The stator core of an eight-pole servo motor is a pack 108 mm long; this is one sheet of it. Each motor takes 300, so 900,000 are needed a year.

- Twelve teeth, each with its own coil: 24 turns of two 1.4 mm wires, laid tightly, over a 0.25 mm slot liner.
- Peak flux: 1.74 mWb per tooth, alternating at up to 233 Hz.
- Rotor: 82.8 mm across, on the same axis.
- Housing: aluminium, bored 132 mm, fitted hot. It must still grip the pack at 130 °C.
- End insulators: one peg per tooth, up to 2.4 mm across, at radius 60.5 mm on the tooth's centreline.
- Sheets must be insulated from each other.

At 233 Hz eddy currents matter, so the sheet is 0.35 mm M270-35A with a phosphate coat. The quantity pays for a progressive die.

The teeth are 11 mm wide. Over 105 mm of steel that gives 1.74 mWb / 1,155 mm² = 1.5 T. The yoke takes more than half the flux: with eight poles, neighbouring teeth are 120° apart in phase, so it peaks at 1.74 mWb / √3 = 1.0 mWb. That is about 1.9 T in the 5.0 mm behind the slots. Beside the yoke's small holes it would be 2.5 T, but the steel saturates near 2 T, so there some of the flux must cross the holes themselves, and the magnets have to drive it.

Tight coils need open access, but a 3.6 mm slot mouth gives little. I shear the yoke behind each slot up to a 1.2 mm hole, which leaves a hinge of 0.8 mm at the rim. The pack, with one hinge broken, opens as a chain for winding and then rolls shut. The sheared faces meet again with almost no gap.

The bore is 84 mm, for 0.6 mm of air. The outside is 132.22 mm: the 0.22 mm of interference outlasts the housing's greater expansion. Holes of 2.5 mm take the pegs.

The part in build123d (millimetres):

```python
"""Stator lamination. The yoke is sheared behind each slot, up to a hole that leaves a hinge at the rim. One hinge of the bonded pack is broken to open the chain"""

from math import cos, pi, radians, sin, tan
from build123d import *

STATOR_SEAT_D = 132
STATOR_SHEET = 0.35
TEETH = 12
STATOR_GRIP = 0.22  # the housing is shrunk on at 200 C; with all at 130 C, 0.055 is left, which carries 700 N m
STATOR_BORE, TOOTH_W, TIP_X, YOKE_X, SLOT_MOUTH, SLOT_R = 84, 11, 43.2, 59, 3.6, 0.6
HINGE_R, HINGE_HOLE, SLIT_W = 64.7, 1.2, 0.02  # the teeth hang together as a chain, which is wound opened out
PEG_R = 60.5
PEG_D = 2.5


def polar(radius, angle):
    return radius * cos(radians(angle)), radius * sin(radians(angle))


def rounded(corners):
    """A polygon from (x, y) or (x, y, corner radius)."""
    clockwise = sum(a[0] * b[1] - a[1] * b[0] for a, b in zip(corners, corners[1:] + corners[:1])) < 0
    face = Face(Wire.make_polygon([c[:2] for c in corners[::-1 if clockwise else 1]]))
    for radius in sorted({c[2] for c in corners if len(c) > 2}):
        vertices = face.vertices()
        face = face.fillet_2d(radius, [vertices.sort_by_distance((*c[:2], 0))[0] for c in corners if c[2:] == (radius,)])
    return face


def beside(x, gap):
    """The y, in a tooth's frame, that keeps that gap to the middle of the slot."""
    return x * tan(pi / TEETH) - gap / cos(pi / TEETH)


def in_slot(points):
    """Points of a tooth's frame, turned into that of the slot beside it, which lies about the x axis."""
    c, s = polar(1, 180 / TEETH)
    return [(x * c + y * s, y * c - x * s, *r) for x, y, *r in points]


def other_side(points):
    return [(x, -y, *r) for x, y, *r in reversed(points)]


def slot_outline():
    """The slot with its mouth run out into the bore."""
    half = [(STATOR_BORE / 2 - 1, -SLOT_MOUTH / 2), *in_slot([(TIP_X, beside(TIP_X, SLOT_MOUTH / 2)), (TIP_X, TOOTH_W / 2, SLOT_R), (YOKE_X, TOOTH_W / 2, SLOT_R)])]
    return [*half, (YOKE_X / cos(pi / TEETH), 0), *other_side(half)]


with BuildPart() as lamination:
    with BuildSketch():
        Circle((STATOR_SEAT_D + STATOR_GRIP) / 2)
        Circle(STATOR_BORE / 2, mode=Mode.SUBTRACT)
        with PolarLocations(0, TEETH, 180 / TEETH):
            add(rounded(slot_outline()), mode=Mode.SUBTRACT)
        with PolarLocations(HINGE_R, TEETH, 180 / TEETH):
            Circle(HINGE_HOLE / 2, mode=Mode.SUBTRACT)
            Rectangle(HINGE_R - YOKE_X, SLIT_W, align=(Align.MAX, Align.CENTER), mode=Mode.SUBTRACT)
        with PolarLocations(PEG_R, TEETH):
            Circle(PEG_D / 2, mode=Mode.SUBTRACT)
    extrude(amount=STATOR_SHEET)

result = lamination.part
```
